Two stacks of 220 V micro switches stand on an earthed steel plate, and this part keeps their live blades and wires from it. With a camshaft's axis as origin, M3 screws pass through the stacks at (-19.1, -21.7) and (3.1, -32), and at (25.3, 42.0) and (19.0, 18.4) mm; the blades stand 2.7 mm above the switches' undersides, over x 5 to 13, y -32 to -22 and over x 19 to 31, y 8 to 19. It must lie flat under both stacks and stay clear of a 15 mm bush flange at the origin, 7 mm screw heads at (42.5, ±42.5), and a fuse holder that reaches x 4 from y 33 up. The box is closed and may reach 70 °C or more; 3,000 a year.

A thin sheet under the switches is enough, because the screws that hold the stacks clamp it too. Polycarbonate of a V0 grade insulates, stands the heat and doesn't feed a flame. At 0.5 mm it hardly raises the switches against their cams.

It is one L-shaped piece, so it can't be left out under one stack. One leg runs below the camshaft from x -24 to 38, the other up the right side to y 47. The inner corner passes the bush flange by at least 1.5 mm, the right edge clears the upper screw head by 1 mm, and the left edge of the upright leg stays 6 mm from the fuse holder. Past the lower blades it reaches about 5 mm further, to y -37.

Four 3.2 mm holes pass the M3 screws. All corners have a 3 mm radius, so the sheet doesn't tear from the inner one. A single stroke of a die cuts it from strip.

The part in build123d (millimetres):

```python
"""Switch liner. It keeps the switches' blades from the earthed plate."""

from build123d import *

HAND_M = 1.5
HAND_D = 18
HAND_N = 60
HAND_X = (HAND_M * HAND_N + HAND_D) / 2
CRANK = 4
TORQUE_Y = 27
TORQUE_X = HAND_X - CRANK
SWITCH_HOLES = [(-19.1, -21.7), (3.1, -32)]  # from the cam's axis
TORQUE_TURN, LINER_T = -80, 0.5  # the torque switches point their blades at the plate's free middle
TORQUE_STACK = Pos(TORQUE_X, TORQUE_Y) * Rot(Z=TORQUE_TURN)
SWITCH_TAPS = [*SWITCH_HOLES, *[tuple((TORQUE_STACK * Pos(*hole)).position)[:2] for hole in SWITCH_HOLES]]
LINER, LINER_CORNER, LINER_HOLE = [(-24, -37), (38, -37), (38, 47), (10, 47), (10, -9), (-24, -9)], 3, 3.2

with BuildPart() as part:
    with BuildSketch() as sheet:
        Polygon(*LINER, align=None)
        fillet(sheet.vertices(), LINER_CORNER)
        with Locations(*SWITCH_TAPS):
            Circle(LINER_HOLE / 2, mode=Mode.SUBTRACT)
    extrude(amount=LINER_T)

result = part.part
```
